- Carries the left side of an 88 kg spraying drone on the ground, and passes round its tank.
- Datum: craft centre on the ground; x rearward, y outward, z up.
- Top: held against a rail by M6 bolts along y at x = -190, -140, 82 and 132, z = 426. The seats there fit a 28 mm round, with its axis at y = 232.
- Ends: a plastic plug, 24.8 mm round and 76 mm long, fills each end of the tube, so that the bolts don't crush it.
- Ground: a 3 mm rubber sleeve at x = -310 and a rubber heel from x = 263 to 373, both at y = 275.
- A cross strut is clamped on at x = -15, z = 88. The clamp needs 72 mm of straight 28 mm round.
- Near y = 250 the tank fills x = -255 to 178 and z = 190 to 380.
- Landing at twice full weight: 430 N on each foot.
- Rough ground, chemicals. 3,000 a year, and as many mirrored.

The seats ask for a 28 mm round, and the tank blocks the straight way down. So the leg goes round it: one tube runs down in front, along the ground, under the tank and up behind. A single piece needs no welds, which would soften the aluminium. The tube is 6061, bent in the T4 temper, aged to T6, drilled in a jig and powder-coated.

The path leans outward evenly, by 43 mm over 409 mm of height, so all eight bends lie in one plane. All have the same 62 mm radius.

Between the feet the tube rises to 88 mm. The craft then stands on two short lengths at each side, which suits rough ground, and the raised run is the straight seat for the strut.

A 1.5 mm wall is enough. The worst lever is from the heel's rear end to the last bolt: 430 N x 241 mm = 104 N m, or 132 MPa on a 785 mm³ section, against about 240 MPa yield. The 6.6 mm bolt holes lie at the sides, on the neutral axis of this bending.

CAD program (build123d, mm):

```python
"""Left leg. Outward is -y here; x and z are as in the brief."""

from collections import namedtuple
from build123d import *

CLEAR = {3: 3.4, 4: 4.5, 5: 5.5, 6: 6.6, 10: 10.5, 12: 12.5}
BOTH = (-1, 1)
RAIL_Z = 426
RAIL_Y = 215
LEG_D = 28
LEG_WALL = 1.5
LEG_BEND = 62
SLEEVE_T = 3
SADDLE_T = 3
LEG_TOP_Y, FOOT_Y, SKID_Z, ARCH_Z = RAIL_Y + SADDLE_T + LEG_D / 2, 275, LEG_D / 2 + SLEEVE_T, 88
LEG_PATH = ((-124, RAIL_Z), (-248, RAIL_Z), (-445, SKID_Z), (-245, SKID_Z), (-165, ARCH_Z), (135, ARCH_Z), (215, SKID_Z), (408, SKID_Z), (180, RAIL_Z), (66, RAIL_Z))
SADDLE_XS, SADDLE_PITCH = (-165, 107), 50
CUT = Mode.SUBTRACT
UP = (0, 0, 1)
Drilled = namedtuple("Drilled", "at along d depth tap thread ream", defaults=(0, 0, 0))


def at(x, y, z, up=UP, across=None):
    return Location(Plane(origin=(x, y, z), x_dir=across, z_dir=up))


def upright(face):
    return face if face.normal_at().Z > 0 else -face


def outline(corners, plane=Plane.XY):
    """A polygon; a corner with a third number is rounded to that radius."""
    if sum(a[0] * b[1] - a[1] * b[0] for a, b in zip(corners, [*corners[1:], corners[0]])) < 0:
        corners = corners[::-1]
    with BuildSketch() as sketch:
        Polygon(*[c[:2] for c in corners], align=None)
        for x, y, radius in (c for c in corners if len(c) == 3):
            fillet(sketch.vertices().sort_by_distance((x, y, 0))[0], radius)
    return plane * upright(sketch.face())


def turned(profile, mode=Mode.ADD):
    """A profile of (radius, z), revolved about Z."""
    return revolve(outline(profile, Plane.XZ), Axis.Z, mode=mode)


def drill(holes):
    bits = []
    for h in holes:
        r = (h.ream or h.d) / 2
        mouth = [(h.tap / 2, -1), (h.tap / 2, h.thread), (r, h.thread)] if h.tap else [(r, -1)]
        bits.append(at(*h.at, h.along) * turned([(0, -1), *mouth, (r, h.depth), (0, h.depth + 0.6 * r)], Mode.PRIVATE))
    add(bits, mode=CUT)


def bent(corners, radius, d, wall=0):
    """Rod or tube along a line of corners."""
    with BuildPart() as tube:
        with BuildLine() as path:
            FilletPolyline(*corners, radius=radius)
        with BuildSketch(Plane(corners[0], z_dir=Vector(corners[1]) - Vector(corners[0]))):
            Circle(d / 2)
            if wall:
                Circle(d / 2 - wall, mode=CUT)
        sweep(path=path.wire())
    return tube.part


def leg_y(z):
    return FOOT_Y + (LEG_TOP_Y - FOOT_Y) * (z - SKID_Z) / (RAIL_Z - SKID_Z)


LEG_BOLTS = [x + side * SADDLE_PITCH / 2 for x in SADDLE_XS for side in BOTH]


def leg_path(side):
    return [(x, side * leg_y(z), z) for x, z in LEG_PATH]


def leg_holes(side):
    return [Drilled((x, side * (LEG_TOP_Y + LEG_D / 2), RAIL_Z), (0, -side, 0), CLEAR[6], LEG_D + 2) for x in LEG_BOLTS]


side = -1

with BuildPart() as loop:
    add(bent(leg_path(side), LEG_BEND, LEG_D, LEG_WALL))
    drill(leg_holes(side))

result = loop.part
```
